- Keeps a field robot's wheel hub at its distance from the outer wheel bearing and passes the clamping force between them.
- Sits on a rotating 14.97 mm shaft and must slide on by hand.
- Bearing face to hub face: 19 mm.
- On the bearing side it may touch only the inner ring, which is 21.4 mm across; the outer ring stands still.
- On the hub side there is a flat face of aluminium 6061-T6, from 16 to 35 mm across. The hub's keyway, 5 mm wide, cuts through it as far as 9.8 mm from the axis.
- An M6 screw at the shaft's end clamps the stack with about 5 kN.
- It lies in the open, behind the wheel, in wet soil and fertiliser.
- Twenty a year.

This sleeve is clamped, turns with the wheel and can't be kept dry. A coating would wear at its end faces, so it is stainless steel 303, which also turns well, and is passivated.

The outside is 21 mm, just inside the bearing's 21.4 mm inner ring, so it never rubs on the part that stands still. The bore is 15.1 mm, which leaves 0.13 mm on the shaft for fitting by hand. At the chamfered end, which goes against the hub, 135 mm² of steel is left. The hub's wider bore mouth and its keyway leave 104 mm² of that in touch; 5 kN presses it with 48 MPa, far below the yield point of the hub's aluminium, about 270 MPa.

Its length of 19 mm sets the wheel's place, so both ends are faced square. One outer edge has a 0.5 mm chamfer.

The model, in build123d:

```python
"""Wheel spacer."""

from build123d import *

BAR = 20
LEAD_IN = 0.5
INNER_Y = 200
OUTER_Y = INNER_Y + BAR
SHAFT = 15
BEARING_W = 11
HUB_Y = 250
SPACER_D, SPACER_PLAY, SPACER_L = 21, 0.1, HUB_Y - OUTER_Y - BEARING_W
ON = (Align.CENTER, Align.CENTER, Align.MIN)
outside = SPACER_D
bore = SHAFT + SPACER_PLAY
length = SPACER_L

with BuildPart() as ring:
    Cylinder(outside / 2, length, align=ON)
    chamfer(ring.edges().filter_by(GeomType.CIRCLE).group_by(Axis.Z)[-1], LEAD_IN)
    Hole(bore / 2)

result = ring.part
```
